Half the thrusters of an underwater vehicle turn the opposite way, and this propeller is for them: turning counter-clockwise as seen from the nut's end, it must drive water toward the nut. The shaft is 9.9 mm thick; from the hub's seat, a 3 mm cross pin, 20 mm long, lies at 3 mm, and an M8 thread runs from 39 to 54 mm for a washer and lock nut. It runs at 1,750 rpm with 2.4 N m, 4.5 N m at peak, inside a duct with a 164 mm bore that reaches from 18 mm behind the seat to 56 mm ahead of it, while a fixed carrier ends 8 mm behind; 300 a year.

Twisted blades and a few hundred pieces a year point to printing. Sintered PA12 is tough, doesn't corrode and needs no mould.

The diameter is 160 mm, which leaves 2 mm to the duct all round. Three blades with a left-handed pitch of 140 mm widen to 66 mm toward the tips, because a duct lets the tips carry load. They thin from the root to under 3 mm, and their edges are the first thing that stones will chip.

The hub is 28 mm across and 40 mm long, so the washer clamps it just past the start of the thread. A cross slot, 3.2 mm wide and 4.5 mm deep, drops over the pin. At 4.5 N m each end of the pin presses with about 300 N on 15 mm² of nylon, or 20 MPa. The 10.2 mm bore slides on easily, so a crew can change a propeller on deck.

The model, in FreeCAD:

```python
"""Left propeller."""

import math
import FreeCAD as App
import Part
from FreeCAD import Vector

PROP_D = 160
PROP_PITCH = 140
HUB_D = 28
HUB_AT = 256
HUB_L = 40
PROP_SHAFT_D = 10
BLADE = ((10, 24, 8), (30, 44, 6), (55, 66, 4), (82, 66, 2.6))  # radius, chord, thickness


def section(*corners):
    """The half section of a turned piece from (diameter, z) corners."""
    points = [Vector(d / 2, 0, z) for d, z in corners]
    return Part.Face(Part.makePolygon(points + points[:1]))


DRIVE_PIN_AT = HUB_AT + 3
hand = -1

profiles = []
for radius, chord, thick in BLADE:
    angle = hand * math.atan(PROP_PITCH / (2 * math.pi * radius))
    center = Vector(radius, 0, HUB_L / 2 + 1)
    along = Vector(0, math.cos(angle), math.sin(angle))
    across = Vector(0, -math.sin(angle), math.cos(angle))
    ellipse = Part.Ellipse(center + along * (chord / 2), center + across * (thick / 2), center)
    profiles.append(Part.Wire([ellipse.toShape()]))
blade = Part.makeLoft(profiles, True, False, False, 8)
blade = blade.common(Part.makeCylinder(PROP_D / 2, 3 * HUB_L, Vector(0, 0, -1.5 * HUB_L)))

hub = section(
    (0, 0), (HUB_D - 2, 0), (HUB_D, 1), (HUB_D, HUB_L - 2), (HUB_D - 4, HUB_L), (0, HUB_L)
).revolve(Vector(0, 0, 0), Vector(0, 0, 1), 360)
prop = hub.multiFuse([blade.rotated(Vector(0, 0, 0), Vector(0, 0, 1), a) for a in (60, 180, 300)])
prop = prop.cut(Part.makeCylinder((PROP_SHAFT_D + 0.2) / 2, HUB_L))
prop = prop.cut(Part.makeBox(21, 3.2, DRIVE_PIN_AT - HUB_AT + 1.5, Vector(-21 / 2, -3.2 / 2, 0)))

result = prop
Part.show(result)
```
